This upright stands on the front left corner of a robot cell. It carries guards, two status lights and the holder of a hand-held control panel. 40 a year.

Heights count from its lower end, plan sizes from its upright axis.
- Welded between a foot plate and a cap, 1,332 mm apart. Both have two outer faces at right angles, 70 mm from the axis. A 45° face cuts 90 mm off their corner; beyond it each outer face runs on for 45 mm, then turns inward for 40.
- Both inward sides need M5 threads for pane clamps and headers, 22 mm from the outer face, at 290, 790, 1,122 and 1,298. Those towards the open front stay spare.
- The 45° face takes the holder's M5 screws on its centreline, at 280, 585 and 795. The panel weighs 20 N and hangs 90 mm out.
- Each inward side takes a round-ended light, its body 79 x 15 and its rim 84 x 20, centred 25 mm from the outer face at 1,210.
- Light leads run up inside. Coolant mist.

The outline of foot and cap is an open profile with two 90° and two 45° corners. That makes one laser-cut blank with four bends, so I use 3 mm S235 sheet. A closed tube of this shape isn't stocked, and the open back lets the nuts be pressed in before a plate is welded over it.

The inner bend radius is 3 mm, which gives 6 mm outside.

An M5 thread cut in 3 mm of sheet has fewer than four turns. I cut 6.4 mm holes for pressed-in nuts instead: four in each inward side and three down the 45° face. The light openings are cut to 80 x 16, which leaves 0.5 mm round the body for the coat, and the rim covers the gap. All holes are cut in the flat, so their places depend only on the bends.

The free edges of the inward sides run straight from foot to cap, because the back plate reaches only as far as these edges. Three notches in each, 12 mm deep, between the clamps and below the header would serve no need here, and would leave each side open to the mist over 925 mm of its height, where the light leads run. The panel's moment, 20 N x 0.09 m = 1.8 N m, is nothing to this section. The post is powder coated after welding.

The model, in CadQuery:

```python
"""Pendant post."""

import math
import cadquery as cq

CLINCH = {3: (4.2, 6.3, 1.5), 4: (5.4, 7.9, 2), 5: (6.4, 8.7, 2)}  # self-clinching nuts: hole, body, height
CELL_H = 1950
CORNER_CUT, CORNER_FLAT, RAIL_W = 90, 45, 40
CORNER = CORNER_CUT + CORNER_FLAT
FOOT_INSET = 70
FRAME_TOP = 595
POST_WALL = 3
END_PLATE_T = 10
COLLAR_T = 10
POST_CAP_T = 3
POST_BOTTOM = FRAME_TOP + COLLAR_T + END_PLATE_T
POST_L = CELL_H - POST_CAP_T - POST_BOTTOM
HEADER_H = 250
HEADER_BOTTOM = CELL_H - HEADER_H
LUG_SCREW_Z = (HEADER_BOTTOM + 37, CELL_H - 37)
PANE_IN = 22
CLAMP_Z = (905, 1405)
LIGHT_Z, LIGHT_L, LIGHT_W, LIGHT_IN = 1825, 80, 16, 25
STRIP_BOTTOM = 880
STRIP_TOP = 1430
STRIP_SCREW_Z = (STRIP_BOTTOM + 15, 1200, STRIP_TOP - 20)


def upright_edges(body, corners):
    """The vertical edges of a body that stand on corners (x, y)."""
    return body.edges("|Z").filter(
        lambda e: any(math.hypot(e.Center().x - x, e.Center().y - y) < 0.01 for x, y in corners)
    )


OUT, SIDE, INNER = FOOT_INSET, FOOT_INSET - CORNER, FOOT_INSET - RAIL_W
CORNER_POINTS = [(INNER, SIDE), (OUT, SIDE), (OUT, OUT - CORNER_CUT), (OUT - CORNER_CUT, OUT), (SIDE, OUT), (SIDE, INNER)]

# The inside face of the sheet, one wall in from the corner points
IN_OUT, IN_SIDE = OUT - POST_WALL, SIDE + POST_WALL
IN_CUT = OUT - CORNER_CUT - POST_WALL * math.tan(math.radians(22.5))
INSIDE_POINTS = [(INNER, IN_SIDE), (IN_OUT, IN_SIDE), (IN_OUT, IN_CUT), (IN_CUT, IN_OUT), (IN_SIDE, IN_OUT), (IN_SIDE, INNER)]

CUT_FACE = cq.Plane(origin=(OUT - CORNER_CUT / 2, OUT - CORNER_CUT / 2, 0), xDir=(-1, 1, 0), normal=(1, 1, 0))
RETURN_FACES = [
    cq.Plane(origin=(OUT, SIDE, 0), xDir=(1, 0, 0), normal=(0, -1, 0)),
    cq.Plane(origin=(SIDE, OUT, 0), xDir=(0, -1, 0), normal=(-1, 0, 0)),
]

# Sheet that is bent with an inner radius of one thickness
post = cq.Workplane("XY").polyline(CORNER_POINTS + INSIDE_POINTS[::-1]).close().extrude(POST_L)
post = upright_edges(post, CORNER_POINTS[1:-1]).fillet(2 * POST_WALL)
post = upright_edges(post, INSIDE_POINTS[1:-1]).fillet(POST_WALL)

for face, inward in zip(RETURN_FACES, (-1, 1)):
    light = (
        cq.Workplane(face)
        .pushPoints([(inward * LIGHT_IN, LIGHT_Z - POST_BOTTOM)])
        .slot2D(LIGHT_L, LIGHT_W, 90)
        .extrude(-POST_WALL)
    )
    screws = (
        cq.Workplane(face)
        .pushPoints([(inward * PANE_IN, z - POST_BOTTOM) for z in CLAMP_Z + LUG_SCREW_Z])
        .circle(CLINCH[5][0] / 2)
        .extrude(-POST_WALL)
    )
    post = post.cut(light).cut(screws)

strip_screws = (
    cq.Workplane(CUT_FACE)
    .pushPoints([(0, z - POST_BOTTOM) for z in STRIP_SCREW_Z])
    .circle(CLINCH[5][0] / 2)
    .extrude(-POST_WALL)
)
post = post.cut(strip_screws)

result = post
```
